Behind each of a robot's three touch bars, a fixed part guides the bar and takes its springs. Zero is the base plate's top front edge.
- Base holes: two of 4.5 mm, 16 apart, 11.5 inward. The part must shift 1 mm in or out to set the switch.
- The bar hangs on two 6 mm sleeves, 74 apart and 9.5 up. They slide inward and tip up to 17 degrees.
- Round each sleeve, a spring (9 mm outside, 0.6 wire) presses on the front, and a 15 mm washer bears on the back.
- The springs need their front seat 2 mm inward.
- The bar's upper flange, 19 to 21 up, ends 4 mm outward and must be stopped after 6 mm.
- A 6 mm wide tongue runs inward from the flange's middle.
- The switch, its mount and leads fill the middle, 35 wide and 16.7 high.
- Springs push 4.9 N in all; knocks are frequent. 1,200 a year.

Spring seats, guides and stop all lie in one upright plane, with a foot at right angles, so 2 mm DC01 is laser cut and folded once.

The upright's front face stands 2 mm inward. A wing at each end has a 7.5 mm hole for its sleeve: wide enough to tip 17 degrees without jamming, yet smaller than the spring's 7.8 mm inside, so the spring still seats.

A window 37 mm wide and 17 high lets the switch, its mount and leads through. Above it a 9 mm slot passes the tongue with 1.5 mm at each side. The two lips left beside the slot rise to 22.5 mm, just over the bar's flange, and stop it after 6 mm.

The fold joins upright and foot only in two legs, 12.5 mm wide, beside the window. Relief slots at their outer ends keep the wings flat. The foot's two holes are slots, 4.5 mm wide with 2 mm of travel, which set the switch. Black powder coat protects the steel.

The model, in CadQuery:

```python
"""Bumper carrier. A foot, and to each side of the switch's window a leg with a wing for a sleeve and a lip that stops the bar's upper flange."""

import cadquery as cq

SHEET = 2
BEND = 2  # inside radius of the bend
KNEE = SHEET + BEND  # from a flange's outer face to where its neighbour is flat
MID = SHEET / 2
CORNER = 3
CLEAR_M4 = 4.5
RELIEF = (2, 5)
BAR_HEIGHT = 28
BAR_FACE = 14
BAR_FLANGE = 10
PIN_APART = 74
PIN_Z = 9.5
TOP_TRAVEL = 6
HOOK_WIDTH = 6
HOOK_PLAY = 1.5
CARRIER_FACE = TOP_TRAVEL + BAR_FLANGE - BAR_FACE
SLEEVE_HOLE = 7.5
CARRIER_SPAN, CARRIER_SILL, CARRIER_FOOT, CARRIER_SCREWS, CARRIER_LIP = 90, (62, 11), (32, 18), (16, 11.5), (54, 22.5)
CARRIER_WINDOW, WING_TOP = (37, 17), 18
CARRIER_SETTING = 2  # slots in the carrier's foot set how far the hook presses the switch: 0.4 past its click
SIDES = (-1, 1)  # right, left

CARRIER_HOLES = [(side * CARRIER_SCREWS[0] / 2, CARRIER_SCREWS[1]) for side in SIDES]


def angle_section(height, foot):
    """A bracket seen along x: its face on y = CARRIER_FACE, its foot on z = 0."""
    return (
        cq.Workplane("YZ", origin=(0, CARRIER_FACE, 0))
        .moveTo(0, height)
        .lineTo(0, KNEE)
        .tangentArcPoint((KNEE, 0), relative=False)
        .lineTo(foot, 0)
        .lineTo(foot, SHEET)
        .lineTo(KNEE, SHEET)
        .tangentArcPoint((SHEET, KNEE), relative=False)
        .lineTo(SHEET, height)
        .close()
    )


face = cq.Workplane("XZ", origin=(0, CARRIER_FACE, 0))

wings = (
    face.center(0, (SHEET + WING_TOP) / 2)
    .rect(CARRIER_SPAN, WING_TOP - SHEET)
    .extrude(-SHEET)
    .edges("|Y")
    .fillet(BEND)
)
lip = (
    face.center(0, (SHEET + CARRIER_LIP[1]) / 2)
    .rect(CARRIER_LIP[0], CARRIER_LIP[1] - SHEET)
    .extrude(-SHEET)
    .edges("|Y")
    .fillet(MID)
)
reliefs = (
    face.rarray(CARRIER_SILL[0] + RELIEF[0], 1, 2, 1)
    .slot2D(2 * RELIEF[1], RELIEF[0], 90)
    .extrude(-SHEET)
)
sleeve_holes = (
    face.pushPoints([(side * PIN_APART / 2, PIN_Z) for side in SIDES])
    .circle(SLEEVE_HOLE / 2)
    .extrude(-SHEET)
)
sill = angle_section(2 * KNEE, CARRIER_SILL[1] - CARRIER_FACE).extrude(CARRIER_SILL[0] / 2, both=True)
window = (
    face.rect(CARRIER_WINDOW[0], 2 * CARRIER_WINDOW[1])
    .extrude(-KNEE)
    .edges("|Y")
    .fillet(MID)
)
foot = (
    cq.Workplane("XY", origin=(0, (CARRIER_FACE + KNEE + CARRIER_FOOT[1]) / 2, 0))
    .rect(CARRIER_FOOT[0], CARRIER_FOOT[1] - CARRIER_FACE - KNEE)
    .extrude(SHEET)
    .edges("|Z")
    .fillet(CORNER)
)
screw_slots = (
    cq.Workplane("XY")
    .pushPoints(CARRIER_HOLES)
    .slot2D(CARRIER_SETTING + CLEAR_M4, CLEAR_M4, 90)
    .extrude(SHEET)
)

result = (
    wings.union(lip)
    .cut(face.rect(CARRIER_SILL[0], 2 * KNEE).extrude(-SHEET))
    .cut(reliefs)
    .cut(face.rect(HOOK_WIDTH + 2 * HOOK_PLAY, 2 * BAR_HEIGHT).extrude(-SHEET))
    .cut(sleeve_holes)
    .union(sill)
    .cut(window)
    .union(foot)
    .cut(screw_slots)
)
```
